One link has to move two interlock cables together, by 19 mm up and down, in a breaker made 2,000 times a year. The cables end in upright M6 rods, 23 mm apart, each held by a thin nut above and below, 10 mm across flats. The link, 4 mm thick with an eye of 6 mm radius, hangs on a 5 mm pin midway between the rods and 14 mm below the lower nuts' seat; the pin lies parallel to the line through the rods, and the link's near face runs 3.2 mm beside the middle. If one cable jams, the link still pulls with 136 N.

The piece is a T: a plate for the two rods and a tongue for the pin. I cast it in steel by the investment process, which gives both in one piece without a weld, then drill and ream the holes in a jig so that they agree.

The plate is 36 x 14 x 6 mm. With one cable jammed, all 136 N act 8.5 mm from the tongue's side and bend the plate with only 14 MPa, so the nuts set its size: 14 mm of width seats them fully. Holes of 6.6 mm let the rods find their own line.

The tongue is 14 mm wide and 6 thick, which leaves 0.2 mm to the link beside it. It reaches 6 mm below the pin and has rounded corners. The eye stays 5 mm clear of the 3 mm nuts.

The part in OpenSCAD (millimetres):

```openscad
// Interlock yoke.

$fn = 96;

CLEAR_6 = 6.6;  // clearance hole for M6
ARM_T = 6;
SMALL_PIN = 5;
FERRULES_X = [136, 159];
FERRULE_Y = 116;
YOKE_Z = 370;
YOKE_X = (FERRULES_X[0] + FERRULES_X[1]) / 2;
YOKE_PIN = [FERRULE_Y, YOKE_Z - 14];
drop = YOKE_PIN[1] - YOKE_Z;
eps = 0.01;

module yoke_casting() {
    linear_extrude(ARM_T)
        offset(r = 3)
            square([36 - 2 * 3, 14 - 2 * 3], center = true);

    // Tongue, rounded at its lower corners and rooted in the plate
    rotate([90, 0, 90])
        linear_extrude(ARM_T, center = true)
            hull() {
                for (y = [-2, 2])
                    translate([y, drop - 6 + 5])
                        circle(r = 5);
                translate([-7, -1])
                    square([14, 1 + ARM_T / 2]);
            }
}

module yoke() {
    difference() {
        yoke_casting();

        for (x = FERRULES_X)
            translate([x - YOKE_X, 0, -eps])
                cylinder(d = CLEAR_6, h = ARM_T + 2 * eps);

        translate([0, 0, drop])
            rotate([90, 0, 90])
                cylinder(d = SMALL_PIN, h = ARM_T + 2 * eps, center = true);
    }
}

yoke();
```
